A floor-standing machine of about 930 kg is levelled by an M16 x 50 bolt in each of its four feet, and we need the piece that gives this bolt its thread. It sits on the upper face of the foot's 6 mm steel sole, centred over an 18 mm hole, with 40 mm clear each way from the hole's centre; above it the bolt carries a lock nut 8 mm high and 24 mm across flats, and the bolt must still reach 15 mm below the sole. When the machine rocks on two feet and its moving beam reverses, one bolt carries up to 5.5 kN; 600 pieces a year, in a dusty workshop.

The sole alone would give an M16 bolt only three turns of thread, so I add a block of mild steel and weld it on. The bolt's 50 mm must cover the sole, the lock nut and 15 mm of reach, which leaves at most 21 mm for the block. I take 16 mm: eight turns of thread. At 5.5 kN the thread sees about 15 N/mm² in shear (5,500 / (π x 14.7 x 16 / 2)).

The block is 50 mm square. That carries the whole lock nut, covers the 18 mm hole with 16 mm to spare all round, and leaves 15 mm beside it for the weld. It is simply sawn from 50 x 16 flat bar. The thread is drilled and tapped through after welding, so heat and spatter can't spoil it.

The model, in FreeCAD:

```python
"""Foot pad."""

import FreeCAD as App
import Part
from FreeCAD import Vector

UP = Vector(0, 0, 1)

# takes the levelling bolt
pad = Part.makeBox(50, 50, 16, Vector(-25, -25, 0))
hole = Part.makeCylinder(16 / 2, 16, Vector(0, 0, 0), UP)

result = pad.cut(hole)
Part.show(result)
```
